On a fighting robot's spinning weapon, a plastic belt pulley sits over six metal spacer tubes. A part is needed on top that closes the screwed stack and stops the pulley from lifting off.

Heights are from the top of the tubes, z = 0:

- The tubes are 7 mm outside, on a 35 mm circle at 60° steps. An M4 button screw passes down each; its head is 7.6 mm across and 2.2 mm high.
- The pulley has a round recess, 44 mm across, with its floor at z = −0.2. The pulley must stay unclamped.
- In the middle, a 24 mm hub ends at z = 0.8. A thrust bearing, 26 mm across, stands on it and must not be touched.
- A fixed plate lies at z = 5.0, and nothing that spins may reach it. The whole stack can rise by 0.2 mm of end play.

The stack turns at 5,200 rpm. Quantity: three a year.

A flat ring does all of this, so it is laser cut from 2 mm aluminium 6061 and tumbled to take off the burrs.

The height decides the thickness. With 2.2 mm screw heads on top, the stack ends at z = 4.2 and clears the fixed plate by 0.6 mm at the top of its end play. Each head presses straight through the sheet onto its tube, so the cap is squeezed and hardly bent; 2 mm is enough.

The outside is 43 mm. It supports the whole of each head, which reaches 21.3 mm from the axis, and leaves 0.5 mm all round in the pulley's recess. The 26.5 mm opening clears the thrust bearing by 0.25 mm a side, but only if the cap is centred. The six holes are 4.5 mm, so the cap can slide 0.25 mm on its 4 mm screws and touch the bearing. Before the screws are tightened and the bearing goes on, centre the cap with three 1.2 mm drill shanks, evenly spaced in the 1.25 mm gap round the hub; this leaves the bearing over 0.1 mm clear all round. The cap rests on the tubes 0.2 mm above the pulley's floor, so it holds the pulley captive without clamping it.

The part in CadQuery (millimetres):

```python
"""Hub cap."""

import cadquery as cq

CLEAR = {2: 2.2, 2.5: 2.9, 3: 3.4, 4: 4.5}  # clearance holes
PLAY = 0.25
HUB_SCREWS, HUB_SCREW_R, HUB_SCREW_START = 6, 17.5, 30
THRUST_D = 26
CAP_T = 2
CAP_R = 21.5

result = (
    cq.Workplane("XY")
    .circle(CAP_R)
    .circle(THRUST_D / 2 + PLAY)
    .extrude(CAP_T)
    .cut(
        cq.Workplane("XY")
        .polarArray(HUB_SCREW_R, HUB_SCREW_START, 360, HUB_SCREWS)
        .circle(CLEAR[4] / 2)
        .extrude(CAP_T)
    )
)
```
